An electrical cabinet on a crane needs its floor, through which all cables enter. The cabinet's back and sides are one folded sheet 1.5 thick, 460 wide and 250 deep outside, with rims 20 wide turned inward at the front. A foam seal on the door presses on a frame round the opening, between 4.5 and 19.5 from the outer edges.

Seen from the door, with x from the middle and depth from the back, the entries are: M40 at (−41,90) and (60,90); M25 at (17,165), (67,165) and (−115,90); M16 at (−160,90) and (150,165). The two M25 at depth 165 are metal glands that earth the cables' screens. Dust and drips must stay out, IP54. 300 a year.

The floor closes the box and completes the seal's frame, so it is one 1.5 mm DC01 sheet with a single bend. It lies inside the shell, 457 mm wide, and is welded round its edge. At the front a flange 20 high and 420 wide stands up between the shell's rims and flush with them, which gives the door's foam a flat, continuous face.

Beside the flange, a sheet that ended at depth 246, just short of the bend, would stay 2.5 mm behind the shell's rims. That would leave an opening 18.5 mm long at each front corner, too wide for a sound seam on 1.5 mm sheet, and let dust and water in. So both corners of the outline run on to depth 248, rounded by 2 mm to clear the shell's own bends. A slit 1 mm wide, from depth 246, parts each corner from the flange's bend, so that the corner stays flat when the flange is folded. The weld closes the 0.5 mm that is left at the rims, and the slits.

The laser cuts the outline and all seven holes before bending. Each hole is 0.5 mm over its gland's thread: 40.5, 25.5 and 16.5 mm. Entries from below keep drips away from the seals. The glands' seats are masked when the cabinet is painted, so that the metal glands touch bare steel and earth their screens.

The model, in FreeCAD:

```python
"""Bridge cabinet floor.

Drawn upside down, like the cabinet's roof: the outer face is up, on y = 0, and the flange points down.
So x runs against the brief's, and the holes stand at -x; z is the depth from the back.
"""

from math import cos, radians, sin

import FreeCAD as App
import Part
from FreeCAD import Vector

CABINET_W = 460
CABINET_DEEP = 250
CABINET_T = 1.5
CABINET_RIM = 20
CORNER_GAP = 0.5  # between the sheet's front corners and the shell's rims, for the weld to close
CORNER_SLIT = 1  # its width beside the flange's bend, and how far behind the bend it begins
GLAND_HOLE_PLAY = 0.5
GLANDS = {  # thread, across, from the back
    "power": (40, -41, 90), "control": (40, 60, 90), "far motor": (25, 17, 165), "near motor": (25, 67, 165), "supply": (25, -115, 90),
    "travel limit": (16, -160, 90), "aerial": (16, 150, 165)}


def polar(radius, angle, centre=(0, 0)):
    return centre[0] + radius * cos(radians(angle)), centre[1] + radius * sin(radians(angle))


def folded(length):
    """The floor's sheet between the shell's rims, with its front flange, bent round an inner radius of one thickness."""
    x = -length / 2
    inner, outer = CABINET_T, 2 * CABINET_T
    centre = (-outer, CABINET_DEEP - outer)

    def bend(radius):
        return Part.Arc(*[Vector(x, *polar(radius, angle, centre)) for angle in (0, 45, 90)]).toShape()

    outer_bend = bend(outer)
    inner_bend = bend(inner)
    back = Part.makePolygon([
        Vector(x, -CABINET_T, centre[1]),
        Vector(x, -CABINET_T, CABINET_T),
        Vector(x, 0, CABINET_T),
        Vector(x, 0, centre[1])])
    rim = Part.makePolygon([
        Vector(x, centre[0], CABINET_DEEP),
        Vector(x, -CABINET_RIM, CABINET_DEEP),
        Vector(x, -CABINET_RIM, CABINET_DEEP - CABINET_T),
        Vector(x, centre[0], CABINET_DEEP - CABINET_T)])
    section = Part.Wire([*back.Edges, outer_bend, *rim.Edges, inner_bend])
    return Part.Face(section).extrude(Vector(length, 0, 0))


def make_cabinet_roof():
    # lies inside the shell, its outer face on y = 0
    half = CABINET_W / 2
    sheet = Part.makeBox(2 * (half - CABINET_T), CABINET_T, CABINET_DEEP - 2 * CABINET_T - CORNER_GAP,
                         Vector(CABINET_T - half, -CABINET_T, CABINET_T))
    corners = [e for e in sheet.Edges if e.BoundBox.YLength > CABINET_T / 2 and e.BoundBox.XLength < 0.1
               and e.BoundBox.ZLength < 0.1]
    sheet = sheet.makeFillet(2, corners)
    # room for the bend and a slit at each end of it; beside them the front corners run on toward the shell's rims
    reach = half - CABINET_RIM + CORNER_SLIT
    sheet = sheet.cut(Part.makeBox(2 * reach, CABINET_T, 2 * CABINET_T + CORNER_SLIT,
                                   Vector(-reach, -CABINET_T, CABINET_DEEP - 2 * CABINET_T - CORNER_SLIT)))
    return folded(2 * (half - CABINET_RIM)).fuse(sheet).removeSplitter()


part = make_cabinet_roof()
for size, x, z in GLANDS.values():
    part = part.cut(Part.makeCylinder((size + GLAND_HOLE_PLAY) / 2, CABINET_T, Vector(-x, 0, z), Vector(0, -1, 0)))

result = part
Part.show(result)
```
